- Upright journal on which a robot's rear leg link swings ±70 degrees, unlubricated.
- Below: the link's plate, 3 thick, with a reamed 5 mm hole.
- Above: a PTFE-lined bush, bore 5, 6 long with its flange. The flange faces down, 1 mm above the plate, and its mouth is rounded out to 6.8 across.
- An M3 screw with an 8 mm washer passes down through everything to a nut with a 7 mm washer under the plate, and pulls 1.2 kN. None of that may squeeze the bush.
- The link tips the joint with 0.13 N m in use, 1.2 N m in a rare blocked stall.
- Ten a year.

The sleeve has to carry the screw's pull past the bush. Above its collar it stands 6.4 mm, 0.4 more than the bush, so the washer clamps steel and the bush stays free.

It is turned from 303 stainless: journal, collar face and bore in one chucking so that they run true, the spigot in a second. It isn't tumbled, to keep the journal smooth. The journal is 4.97 in the 5 mm bore. The collar, 1 thick and 8 across, fills the gap to the plate and reaches past the bush's rounded mouth. The spigot is 2.5 long in the 3 mm plate, so the nut pulls on the plate.

With a 3.2 bore, the clamp gives about 105 MPa and a stall adds 120 of bending. Together that is 225, more than the 190 that soft 303 is sure to take, so the bar must be cold-drawn, which takes about 400. Normal running adds only about 13.

The model, in CadQuery:

```python
"""Pivot sleeve. The rear link's journal. Its collar stands on the top plate, at z = 0, and carries the bush's flange."""

import cadquery as cq

THICK = 3
M3_CLEAR = 3.2
LEAD_IN, EDGE_BREAK = 0.3, 0.15  # chamfers at seats and on turned edges
Z_ARM = 6
Z_BOW = Z_ARM + THICK
Z_BOW_TOP = Z_BOW + THICK
REAR_POST = 14
Z_TOP_PLATE = Z_BOW_TOP + REAR_POST
Z_SLIDER = 31
BUSH_BORE = 5
BUSH_L = 6
BUSH_WALL = 1
JOURNAL, SPIGOT_L, COLLAR_D = BUSH_BORE - 0.03, 2.5, 8
COLLAR_T = Z_SLIDER - BUSH_WALL - Z_TOP_PLATE - THICK
END_PLAY = 0.4  # the sleeve is so much longer than the bush, 0.1 at the least: the nut's pull goes through the sleeve alone

collar = cq.Workplane("XY").circle(COLLAR_D / 2).extrude(COLLAR_T).edges("%CIRCLE").chamfer(EDGE_BREAK)

journal = (
    cq.Workplane("XY", origin=(0, 0, -SPIGOT_L))
    .circle(JOURNAL / 2)
    .extrude(SPIGOT_L + COLLAR_T + BUSH_L + END_PLAY)
    .edges("%CIRCLE")
    .chamfer(LEAD_IN)
    .union(collar)
    .faces(">Z")
    .workplane()
    .hole(M3_CLEAR)
)

result = journal
```
